Turning about the finger pivot of a prosthetic hand, this piece drives the fingers 44° anticlockwise from closed to open, with up to 11 N m, from an 11-tooth pinion (module 0.8, shift +0.4) whose axis is 26.4 mm away at -38°, angles and x, y being taken about the pivot in the closed position, seen from the index finger's side. It sits on a 6 mm bush, is clamped by an M3 screw at (11, 13) between the index finger and a spacer 6.25 mm apart, with the pinion's teeth in the 4.25 mm next to the spacer, and carries a 3 mm pin at radius 10, 38°, on which a 2 mm link with a 6 mm eye pulls with up to 1,200 N beside the finger. A fixed 4 mm pin at radius 11.5, -24°, must stop it at 44° but never at the closed end; it runs in grease, 1,500 a year.

The centre distance and the pinion fix the gear: 2 × 26.4 / 0.8 - 11 = 55 teeth, with a shift of -0.4 to balance the pinion's.

- 11 N m on a 22 mm pitch radius is 500 N on one tooth. At 4 mm of face that bends it with about 500 / (4 × 0.8 × 0.38) = 410 MPa, as the negative shift thins its root, so the piece is milled and hobbed from 16MnCr5, case-hardened and ground.
- Only 59° of the rim has teeth: the 44° of travel and about one tooth more at each end.
- The plate is 4 mm thick. Bosses round bush and screw rise 2.25 mm to the finger, which leaves the link 0.25 mm of play.
- A curved slot, 4.4 mm wide, takes the stop pin. Its end meets the pin at 44°; at the closed end 3° stay free, so the grip never ends on the pin.
- The link's pin is pressed into a 2.98 mm hole.

The model, in FreeCAD:

```python
"""Sector."""

import math
import FreeCAD as App
import Part
from FreeCAD import Vector


def polar(radius, angle, about=(0, 0)):
    return about[0] + radius * math.cos(math.radians(angle)), about[1] + radius * math.sin(math.radians(angle))


def bearing_of(a, b):
    return math.degrees(math.atan2(b[1] - a[1], b[0] - a[0]))


FINGER_RANGE = 44
SECTOR_GEAR = (0.8, 55, -0.4)
BACKLASH = 0.04
TIE, TIE_HOLE = (11, 13), 3.1
CRANK_WAY = 38
FINGER_CRANK = polar(10, CRANK_WAY)
BUSH_D = 6
SECTOR_T = 4
SECTOR_BOSS_H = 2.25
SECTOR_HUB_D = 9
SECTOR_TIE_D = 7
SECTOR_OUTLINE = [(0, 0, 5.5), (-5.2, -9, -4), (*polar(23, -88.4), 0), (*polar(28, -59), 0), (*polar(23, -29.5), 0), (19.8, -6.2, -3), (*TIE, SECTOR_TIE_D / 2)]
STOP_R, STOP_WAY, STOP_D, STOP_SLOT_W = 11.5, -24, 4, 4.4
CRANK_PIN_D = 3


def line(a, b):
    return Part.LineSegment(Vector(*a, 0), Vector(*b, 0)).toShape()


def arc(a, b, c):
    return Part.Arc(Vector(*a, 0), Vector(*b, 0), Vector(*c, 0)).toShape()


def band_face(discs):
    """The face inside a band that is drawn taut round the discs."""
    runs, edges = [], []
    for a, b in zip(discs, discs[1:] + discs[:1]):
        way = bearing_of(a, b) - math.degrees(math.acos((a[2] - b[2]) / math.dist(a[:2], b[:2])))
        runs.append((way, polar(a[2], way, a), polar(b[2], way, b)))
    for disc, (before, _, arrive), (after, leave, end) in zip(discs, runs[-1:] + runs, runs):
        turn = (after - before) % 360 if disc[2] > 0 else -((before - after) % 360)
        if disc[2]:
            edges.append(arc(arrive, polar(disc[2], before + turn / 2, disc), leave))
        edges.append(line(leave, end))
    return Part.Face(Part.Wire(edges))


def tip_d(gear):
    module, teeth, shift = gear
    return module * (teeth + 2 + 2 * shift)


def gear_face(gear):
    """Involute teeth of 20 degrees, one of them on +x."""
    module, teeth, shift = gear
    angle, pitch, tip = math.radians(20), module * teeth / 2, tip_d(gear) / 2
    base, root = pitch * math.cos(angle), tip - 2.25 * module

    def involute(r):
        a = math.acos(min(base / r, 1))
        return math.tan(a) - a

    def half(r):
        return math.degrees((module * (math.pi / 2 + 2 * shift * math.tan(angle)) - BACKLASH) / (2 * pitch) + involute(pitch) - involute(r))

    low, edges = max(base, root), []
    mid = 0.6 * low + 0.4 * tip
    for k in range(teeth):
        def at(r, hand):
            return polar(r, 360 * k / teeth + hand * half(r))

        if low > root:
            edges.append(line(at(root, -1), at(low, -1)))
        edges.append(arc(at(low, -1), at(mid, -1), at(tip, -1)))
        edges.append(arc(at(tip, -1), at(tip, 0), at(tip, 1)))
        edges.append(arc(at(tip, 1), at(mid, 1), at(low, 1)))
        if low > root:
            edges.append(line(at(low, 1), at(root, 1)))
        edges.append(arc(at(root, 1), polar(root, 360 * (k + 0.5) / teeth), polar(root, 360 * (k + 1) / teeth - half(root))))
    return Part.Face(Part.Wire(edges))


def arc_slot(radius, start, end, width):
    def at(r, a):
        return polar(radius + r * width / 2, a)

    middle = (start + end) / 2
    return Part.Face(Part.Wire([
        arc(at(-1, start), polar(width / 2, start - 90, at(0, start)), at(1, start)),
        arc(at(1, start), at(1, middle), at(1, end)),
        arc(at(1, end), polar(width / 2, end + 90, at(0, end)), at(-1, end)),
        arc(at(-1, end), at(-1, middle), at(-1, start)),
    ]))


def led_in(d, depth, lead=0.3):
    """A hole with a lead-in, from z = 0 down: the tool for a reamed or bored seat."""
    bore = Part.makeCylinder(d / 2, depth - lead, Vector(0, 0, -depth))
    return bore.fuse(Part.makeCone(d / 2, d / 2 + lead, lead, Vector(0, 0, -lead)))


STOP_SLOT_ENDS = STOP_WAY - FINGER_RANGE + math.degrees((STOP_SLOT_W - STOP_D) / 2 / STOP_R), STOP_WAY + 2

up = Vector(0, 0, SECTOR_T)
sector = band_face(SECTOR_OUTLINE).extrude(up)
sector = sector.common(gear_face(SECTOR_GEAR).extrude(up))
sector = sector.cut(arc_slot(STOP_R, *STOP_SLOT_ENDS, STOP_SLOT_W).extrude(up))

hub = Part.makeCylinder(SECTOR_HUB_D / 2, SECTOR_BOSS_H, up)
tie_boss = Part.makeCylinder(SECTOR_TIE_D / 2, SECTOR_BOSS_H, Vector(*TIE, SECTOR_T))
sector = sector.fuse([hub, tie_boss]).removeSplitter()

sector = sector.cut(led_in(BUSH_D, 8).translated(Vector(0, 0, SECTOR_T + SECTOR_BOSS_H)))
sector = sector.cut(led_in(CRANK_PIN_D - 0.02, 8).translated(Vector(*FINGER_CRANK, SECTOR_T)))
sector = sector.cut(Part.makeCylinder(TIE_HOLE / 2, SECTOR_T + SECTOR_BOSS_H, Vector(*TIE, 0)))

result = sector.removeSplitter()
Part.show(result)
```
